The worker raises, lowers and steers a hanging load with one hand on this bow, which tips 8 degrees up and 12 degrees down about a cross shaft and must overcome a spring's 3.5 N m at rest, rising to 5.7 N m fully down, with less than 20 N at the grip, and take 50 N sideways. Two hubs on the shaft hold it, 45 mm either side of the middle, each with a forward-facing socket of 16.5 mm whose floor lies 10 mm in front of the shaft's axis, and the bow's ends are welded into them. Between the hubs sits a valve box 62 mm wide, reaching 78 mm forward, and a finger lever ends 160 mm in front of the shaft, with room needed for fingers before the grip. The yearly need is 20.

A closed loop gives a grip for either hand, and both ends feed the shaft. One steel tube, 16 x 1.5 mm, does it, bent in a single plane with one radius of 32 mm, so one bending tool makes all four bends.

The grip's centre lies 200 mm from the shaft: 3.5 N m / 0.2 m = 17.5 N to start it down. It also leaves 32 mm between the finger lever's end and the tube.

Fully down, the bow misses the 20 N limit by 8.5 N. The spring, of 6.5 N/mm, is then squeezed by 22 mm and pushes with 143 N, 40 mm from the shaft: 5.7 N m / 0.2 m = 28.5 N. Before the bow is made, the spring must be changed for a softer one: 3.5 N/mm, fitted at 65 N, gives 94 N there, so 3.8 N m and 19 N. At rest it still gives 2.5 N m, against at most 1.6 N m from the suction on its valve and the bow's own weight.

The legs run straight for 80 mm, with 6 mm between each and the valve box. Then they splay by 25 degrees. The bow widens to about 165 mm, so the grip has 85 mm of straight tube and easy bends for the rest of the hand.

A sideways pull of 50 N at 190 mm from the sockets makes 9.5 N m. Even if one leg took it all, 9,500 / 227 mm³ gives 42 MPa. The ends fit the sockets with 0.5 mm of play.

The model, in CadQuery:

```python
"""Control bow."""

import math
import cadquery as cq

HUB_X = 45
HUB_SOCKET = 10
BOW_D = 16
BOW_WALL = 1.5
BOW_R = 32
BOW_LEG = 80
BOW_SPLAY = 25
BOW_SIDE = 56
BOW_GRIP = 2 * (HUB_X + BOW_R * (1 - 2 * math.cos(math.radians(BOW_SPLAY))) + BOW_SIDE * math.sin(math.radians(BOW_SPLAY)))
BOW_PATH = [(BOW_LEG, BOW_SPLAY), (BOW_SIDE, -90 - BOW_SPLAY), (BOW_GRIP, -90 - BOW_SPLAY), (BOW_SIDE, BOW_SPLAY), (BOW_LEG, 0)]  # each straight, and the bend after it

way = -90
path = cq.Workplane("XY").moveTo(HUB_X, -HUB_SOCKET)
for straight, bend in BOW_PATH:
    path = path.polarLine(straight, way)
    if bend:
        chord = 2 * BOW_R * math.sin(math.radians(abs(bend) / 2))
        angle = math.radians(way + bend / 2)
        path = path.tangentArcPoint((chord * math.cos(angle), chord * math.sin(angle)))
        way += bend

bow = (
    cq.Workplane("XZ", origin=(HUB_X, -HUB_SOCKET, 0))
    .circle(BOW_D / 2)
    .circle(BOW_D / 2 - BOW_WALL)
    .sweep(path.wire())
)

result = bow
```
